A welder in gloves spins this part along an M6 brass bolt to close a torch clamp, first with light spring pressure so that the torch can still be shifted, then solidly. Under it on the bolt stands a coil spring, 9.1 mm inside and 11.5 mm outside, 17 mm long when free and 11.5 mm when the clamp is lightly shut, resting on the flat of a 12 mm half ball with a 6.2 mm hole. The solid clamp needs about 400 N in the bolt without a tool, heat and spatter are close by, and 400 a year are made.

Both stages come from one nose. It is 8.6 mm in diameter, so it fits inside the spring and guides it, and 10 mm long. Lightly shut, the spring is 11.5 mm long and does the pressing. After another 1.5 mm, a turn and a half, the nose lands on the half ball and the clamp is solid.

For 400 N an M6 thread needs about 0.2 × 400 × 0.006 = 0.48 N·m. On a rim 43 mm across that is 22 N, easy in gloves, and the rim is knurled. It is 6 mm thick and stands on a hub of 20 mm diameter and 8 mm height.

The M6 thread runs through all 24 mm, far more than the load needs in aluminium, which helps against wear from daily use. It is turned from 6061-T6 bar, tapped, knurled and anodised.

The part in build123d (millimetres):

```python
"""Thumb wheel."""

from build123d import *

LEAD_IN = 0.5
BOLT_D = 6
THUMB_D, THUMB_T, THUMB_HUB_D, THUMB_HUB_L = 43, 6, 20, 8
THUMB_NOSE_D, THUMB_NOSE_L = 8.6, 10  # inside the spring; screwed home, it clamps the jaw solidly


def turned(*outline):
    """Revolves an outline of (radius, z) corners about z; a third number chamfers that corner."""
    with BuildSketch(Plane.XZ) as section:
        Polygon(*[corner[:2] for corner in outline], align=None)
        for r, z, *edge in outline:
            if edge:
                chamfer(section.vertices().sort_by_distance((r, z, 0))[0], edge[0])
    revolve(section.sketch, Axis.Z)


top, nose = THUMB_HUB_L + THUMB_T, THUMB_NOSE_D / 2
with BuildPart() as wheel:
    turned((BOLT_D / 2, -THUMB_NOSE_L), (nose, -THUMB_NOSE_L, 0.3), (nose, 0), (THUMB_HUB_D / 2, 0, LEAD_IN), (THUMB_HUB_D / 2, THUMB_HUB_L), (THUMB_D / 2, THUMB_HUB_L, 1), (THUMB_D / 2, top, 1), (BOLT_D / 2, top))  # knurled rim

result = wheel.part
```
